As a hand bender pushes a former into a copper tube, two shoes hold the tube back and swivel to follow it. Datum: the shoe's pivot axis and the height of the tube's axis.

- Pivot: steel pin of 10.03 mm. The shoe stands on a bar 15.5 mm below the tube's axis; the pin's 12 mm head begins 12.5 mm above it.
- Tube: EN 1057, 22 mm, its near wall 7.2 mm from the pivot axis.
- The same shoe must also take 18 mm tube, changed over without tools.
- The former's rim passes 13.7 mm from the pivot axis.
- Load: 2.1 kN square to the tube, which slides through and must not be marked.
- Needed: 8,000 a year, for damp and dusty sites.

Half a turn changes the tube size, because the two grooves lie on opposite sides. The shoe is die cast in A380, each die half forming one groove, then tumbled smooth so that it doesn't scratch the copper.

Both grooves are 0.3 mm wider than their tubes. The 22 mm groove is 5.3 mm deep, which keeps the shoe's face at 12.5 mm, 1.2 mm short of the former's rim. It leaves 2.1 mm of metal to the bore; the 18 mm groove leaves 3.1 mm.

The block is 30 mm long along the tube and 28 mm high. The bore is drilled to 10.2 mm and runs almost the full height, so the pin presses with only 2,120/(10 × 27.4) = 8 MPa, and bare aluminium on greased steel will do. Two cells cored from below thin the ends. A dish 0.6 mm deep in the top gives the pin's head clearance to turn.

CAD program (CadQuery, mm):

```python
"""Shoe."""

import cadquery as cq

TUBE, SMALL_TUBE, GROOVE_PLAY = 22, 18, 0.3  # EN 1057 copper tube
BAR_TOP = -15.5
SHOE_LENGTH, SHOE_WIDTH, SHOE_TOP, SHOE_BORE, SHOE_DRAFT = 30, 25, 12.5, 10.2, 1.5
SHOE_GROOVES = [(TUBE, -7.2), (SMALL_TUBE, 8.2)]  # tube, floor of its groove; both shoes alike
DISH_D, DISH_DEPTH = 21, 0.6
SHOE_CELLS_APART, SHOE_CELL = 20, (5, 10, 18)  # cored from below


def shoe_block():
    profile = cq.Sketch().rect(SHOE_LENGTH, SHOE_TOP - BAR_TOP).vertices().fillet(1.8)
    shoe = (
        cq.Workplane("XZ", origin=(0, 0, (SHOE_TOP + BAR_TOP) / 2))
        .placeSketch(profile)
        .extrude(SHOE_WIDTH / 2, both=True, taper=SHOE_DRAFT)
    )
    for tube, floor in SHOE_GROOVES:
        radius = (tube + GROOVE_PLAY) / 2
        centre = floor + radius if floor > 0 else floor - radius
        groove = cq.Workplane("YZ").center(centre, 0).circle(radius).extrude(SHOE_LENGTH, both=True)
        shoe = shoe.cut(groove)
    return shoe


def shoe_dish(length=2):
    return (
        cq.Workplane("XY", origin=(0, 0, SHOE_TOP - DISH_DEPTH))
        .circle(DISH_D / 2)
        .extrude(length, taper=-10)
    )


def shoe_cells():
    profile = cq.Sketch().rect(*SHOE_CELL[:2]).vertices().fillet(2)
    cell = (
        cq.Workplane("XY", origin=(SHOE_CELLS_APART / 2, 0, BAR_TOP))
        .placeSketch(profile)
        .extrude(SHOE_CELL[2], taper=2.2)
    )
    return cell.union(cell.translate((-SHOE_CELLS_APART, 0, 0)))


bore = (
    cq.Workplane("XY")
    .circle(SHOE_BORE / 2)
    .extrude(SHOE_TOP - BAR_TOP, both=True)
)

result = shoe_block().cut(shoe_dish()).cut(shoe_cells()).cut(bore)
```
